Please design the lower cover of a small gearbox in a flying toy. It carries the foot of the rotor shaft and steadies the idler's pin. Take z = 0 as the plane where the frame's two legs end, with the shaft on the z axis.

The legs are 2.45 across at their ends, at (-8.2, 9) and (8.2, -9), with pilots for 1.2 x 4 screws. The shaft's 1.0 journal comes down to z -1.6 and turns at up to 2,900 rpm. The wheel on it has a 3.6 hub ending at z 0.1, and teeth out to radius 9.8 ending at 0.9. The idler's fixed pin, 1.0, stands at (4.1, 11.7) and ends at z -1.2. The idler itself ends at 0.6. A circuit board's edge lies across the ball at z -1.1, from y -1.3 to -2.1.

In flight the shaft pulls upward, but a child may push down on the mast. Weight matters. We build 500,000 a year.

Flight puts no thrust on this piece, so it can be thin: a 0.7 disc of PA6, 9.6 in radius, with four 5.8 windows to save weight. It is injection moulded.

The journal runs in a 1.12 bore, lengthened to 1.6 by a 2.3 boss underneath. That boss just passes the board's edge. A funnel at the top guides the journal in when the cover is put on over it, with the shaft and its wheel already in the gearbox.

The idler's pin ends in a blind 1.05 hole, which holds 1.7 mm of it. The boss round that hole rises to 0.5, so it also supports the idler with 0.1 of play. Shallow cups, 0.6 high, fit round the legs and centre the cover before the screws go in, because both bores depend on its position.

A hard push down the mast bends the disc. It has 0.4 to go before it rests on the board's edge, which then takes the load.

The part in CadQuery (millimetres):

```python
"""Gear cover. Its upper face lies on z = 0."""

import math
import cadquery as cq

RUNNING = 0.12  # play of a shaft or pin in a moulded bore
PLAY = 0.1  # end float and room at a face
LEAD_IN, CHAMFER = 0.15, 0.3  # a lead-in is 0.3 long: half as wide in thin walls, at 45 degrees elsewhere
SCREW_CLEAR = 1.35
MODULE = 0.3
PINION_TEETH = 8
GEAR_TEETH = 64
MOTOR_CENTRES, IDLER_CENTRES, PINION_CENTRES = MODULE * (PINION_TEETH + GEAR_TEETH) / 2, 12.4, 4.2
TUBE_GEAR_Z = -0.5
TUBE_GEAR_HUB = 3.8
SHAFT_GEAR_Z, SHAFT_GEAR_HUB = TUBE_GEAR_Z - TUBE_GEAR_HUB - PLAY, 2.6
IDLER_Z = -6.5
GEAR_FLOOR = 0.5  # the pinion and the shaft's gear are pressed on until their shafts meet this floor
MOTOR_ANGLE = 90
IDLER_ANGLE = MOTOR_ANGLE - math.degrees(math.acos((MOTOR_CENTRES**2 + IDLER_CENTRES**2 - PINION_CENTRES**2) / (2 * MOTOR_CENTRES * IDLER_CENTRES)))
IDLER_PIN_D = 1
IDLER_PIN_L = 8
IDLER_PIN_TOP = -0.3
LEGS = [(-8.2, 9), (8.2, -9)]
LEG_D = 2.6
PIN_BOSS_D = 2.3
COVER_Z, COVER_T, COVER_R, COVER_CUP_D, COVER_CUP_H = SHAFT_GEAR_Z - SHAFT_GEAR_HUB - PLAY, 0.7, 9.6, 3.9, 0.6  # a push down the mast sets it on the board's edge
COVER_WINDOWS, COVER_WINDOW_D, COVER_WINDOW_R = 4, 5.8, 5.6
JOURNAL_D = 1
JOURNAL_L = 2.2
SHAFT_SLIP = 0.05
SHAFT_END = SHAFT_GEAR_Z - SHAFT_GEAR_HUB + GEAR_FLOOR - JOURNAL_L


def polar(radius, angle):
    return radius * math.cos(math.radians(angle)), radius * math.sin(math.radians(angle))


IDLER_AT = polar(IDLER_CENTRES, IDLER_ANGLE)


def turned(points):
    """A profile of (radius, height) revolved about Z."""
    return cq.Workplane("XZ").polyline(points).close().revolve(360, (0, 0, 0), (0, 1, 0))


def seat_bore(d, mouth, end):
    """A round seat along Z from its mouth to its end, with a lead-in."""
    r, way = d / 2, math.copysign(1, end - mouth)
    return turned([(0, mouth), (r + LEAD_IN, mouth), (r, mouth + way * 2 * LEAD_IN), (r, end), (0, end)])


leg_arm = (
    cq.Workplane("XY")
    .slot2D(2 * math.hypot(*LEGS[0]) + COVER_CUP_D + 0.2, COVER_CUP_D + 0.2, math.degrees(math.atan2(LEGS[0][1], LEGS[0][0])))
    .extrude(-COVER_T)
)
idler_arm = (
    cq.Workplane("XY")
    .center(*polar(0.8 * IDLER_CENTRES, IDLER_ANGLE))
    .slot2D(0.4 * IDLER_CENTRES + PIN_BOSS_D + 1.2, PIN_BOSS_D + 1.2, IDLER_ANGLE)
    .extrude(-COVER_T)
)
cover = (
    cq.Workplane("XY")
    .circle(COVER_R)
    .extrude(-COVER_T)
    .union(leg_arm)
    .union(idler_arm)
    .polarArray(COVER_WINDOW_R, 0, 360, COVER_WINDOWS)
    .circle(COVER_WINDOW_D / 2)
    .cutThruAll()
)

# cups that centre it on the frame's legs
cup = turned([(LEG_D / 2, 0), (COVER_CUP_D / 2, 0), (COVER_CUP_D / 2, COVER_CUP_H), (LEG_D / 2 + LEAD_IN / 2, COVER_CUP_H)])
for x, y in LEGS:
    cover = cover.union(cup.translate((x, y, 0)))
cover = cover.pushPoints(LEGS).hole(SCREW_CLEAR)

# steadies the end of the idler's pin
boss, floor = IDLER_Z - PLAY - COVER_Z, IDLER_PIN_TOP - IDLER_PIN_L - 2 * PLAY - COVER_Z
idler_boss = cq.Workplane("XY", origin=(*IDLER_AT, boss)).circle(PIN_BOSS_D / 2 + PLAY).extrude(floor - boss - COVER_T)
cover = cover.union(idler_boss).cut(seat_bore(IDLER_PIN_D + SHAFT_SLIP, 0, floor - boss).translate((*IDLER_AT, boss)))

# bearing of the inner shaft
bearing = cq.Workplane("XY").circle(PIN_BOSS_D / 2).extrude(SHAFT_END - COVER_Z)
cover = (
    cover.union(bearing)
    .pushPoints([(0, 0)])
    .cskHole(JOURNAL_D + RUNNING, JOURNAL_D + RUNNING + 2 * CHAMFER, 90)
)

result = cover
```
